The pusher motor's speed controller sits deep in a survey drone's pod, where no hand reaches. Design the carrier that brings it out for service. We need 100 a year.

Datum: the line through two M3 threads in a flat shelf, 11 mm either side of the centre line. These are the only fixings a screwdriver can reach. Going aft:
- The controller (34 × 84 mm, 125 g) is centred at 111 mm. Its base has two M3 threads on the centre line, at 74 and 148 mm.
- The shelf has slots below those threads, with room for screw heads and 14 mm of forward travel.
- A fixed keeper stands from 157 to 163 mm, with a mouth 24.6 mm wide and 1.8 mm high on the shelf.

The supply lead is taped to the carrier 9 mm aft of the datum. The motor's leads run aft from the controller and unplug at the motor, outside the pod. A circuit board stands 12 mm over the shelf, from 4 to 74 mm ahead of the datum; it comes out before the carrier. A hard landing gives 4 g, about 5 N.

Only the front can be screwed, so the rear has to hold itself. I make a flat plate with a tongue that slides into the keeper. To remove it, with the board out and the motor unplugged, one undoes two screws, pulls it about 10 mm to free the tongue, lifts it 4 mm so that the screw heads under it leave the shelf's slots, and draws it out forward with the controller.

Laser-cut 1.5 mm aluminium needs no bend and no tool. It leaves 0.3 mm of height in the keeper's mouth. The tongue is 24 mm wide, with 0.3 mm a side, and reaches 1 mm past the keeper's rear face, so it is held over the keeper's full depth. The body is 34 mm wide, like the controller, and stops 3 mm short of the keeper, so that the screws set the position and not the shoulder.

Four 3.4 mm holes take the M3 screws: two into the shelf, and two from below into the controller, whose heads lie in the shelf's slots. Outer corners have a 3 mm radius.

The part in CadQuery (millimetres):

```python
"""Controller sled. Its tongue slides under a keeper, and two screws hold its front to the shelf.
x = 0 is the centre line, y runs aft with the brief's datum at y = 139, and z = 0 is the shelf's top."""

import cadquery as cq

CLEAR = {2: 2.2, 3: 3.4, 4: 4.5, 5: 5.5}  # clearance holes, ISO 273
ESC = (34, 84, 18)
ESC_SCREWS = 74
PLATE = 1.5
SLED_SCREWS, KEEPER = [(11, 139), (-11, 139)], (299, 24)  # screws into the shelf; y of the keeper's middle, and width of the tongue
PUSHER_ESC_Y = 250


def panel(x0, x1, y0, y1, radius):
    """A plate with rounded corners, between limits."""
    return (
        cq.Workplane("XY")
        .moveTo((x0 + x1) / 2, (y0 + y1) / 2)
        .rect(x1 - x0, y1 - y0)
        .extrude(PLATE)
        .edges("|Z")
        .fillet(radius)
    )


def esc_holes(y=0, spacing=ESC_SCREWS):
    return [(0, y + end * spacing / 2) for end in (-1, 1)]


sled = panel(-ESC[0] / 2, ESC[0] / 2, SLED_SCREWS[0][1] - 6, PUSHER_ESC_Y + ESC[1] / 2 + 1, 3)
tongue = panel(-KEEPER[1] / 2, KEEPER[1] / 2, PUSHER_ESC_Y, KEEPER[0] + 4, 3)
screws = (
    cq.Workplane("XY")
    .pushPoints(SLED_SCREWS + esc_holes(PUSHER_ESC_Y))
    .circle(CLEAR[3] / 2)
    .extrude(PLATE)
)

result = sled.union(tongue).cut(screws)
```
